A cabinet's 8 kg work tray tilts up on its rear lip for cleaning underneath, and a prop must hold it at about 25° and fold down flat afterwards. The prop turns in 6.3 mm holes through two upright 1.5 mm webs, 358.5 mm apart inside; from that axis the tray's pivot is 425 mm to the rear and 76.5 mm up, its flat underside lies 7.5 mm below the pivot, and its centre of gravity is 267 mm from it. A flange at the top of the left web reaches 20.5 mm inwards, and a 5 mm stop pin reaches 35 mm inwards from each web, 55 mm along the raised prop, to stop it at 73° from the rearward horizontal; spills and disinfectant reach everything here, and 2,000 are needed a year.

Two legs joined by a crossbar hold the tray level and can be raised with one hand. A single 6 mm 304 rod does this with four bends in one plane and no welds, and it resists the spills.

- **Leg length:** at 240 mm the crossbar meets the tray at 25°. The prop then stands 8° past square to the tray, so the tray's weight pushes it against the pins and keeps it up.
- **Strength:** the crossbar carries 78.5 × 267 × cos 25° / 386 = 49 N. Spread over 320 mm this gives 49 × 320 / 8 / 21.2 = 92 MPa.
- **Leg positions:** the left leg stands further from its web than the right one, which clears the flange by 5 mm as it swings. Both legs still meet their pins.
- **Ends:** they pass 10 mm beyond the webs, for push-on caps.
- **Bends:** 9 mm radius on the centreline leaves one rod diameter inside.

The model, in CadQuery:

```python
"""Prop rod. A bail between the inner supports. It swings up against two pins, and the tilted tray's weight keeps it there."""

import cadquery as cq

T = 1.5
KNOB_X = 513
SUPPORT_XS = (-KNOB_X - 13, -190, 170, KNOB_X - 13)
PROP_X = 160
PROP_L = 240
PROP_D = 6
PROP_R = 9
PROP_ENDS = SUPPORT_XS[1] - 10, SUPPORT_XS[2] + T + 10

path = (
    cq.Workplane("XY")
    .moveTo(PROP_ENDS[0], 0)
    .lineTo(-PROP_X - PROP_R, 0)
    .tangentArcPoint((-PROP_X, PROP_R), relative=False)
    .lineTo(-PROP_X, PROP_L - PROP_R)
    .tangentArcPoint((-PROP_X + PROP_R, PROP_L), relative=False)
    .lineTo(PROP_X - PROP_R, PROP_L)
    .tangentArcPoint((PROP_X, PROP_L - PROP_R), relative=False)
    .lineTo(PROP_X, PROP_R)
    .tangentArcPoint((PROP_X + PROP_R, 0), relative=False)
    .lineTo(PROP_ENDS[1], 0)
)

rod = cq.Workplane("YZ").workplane(offset=PROP_ENDS[0]).circle(PROP_D / 2).sweep(path)

result = rod
```
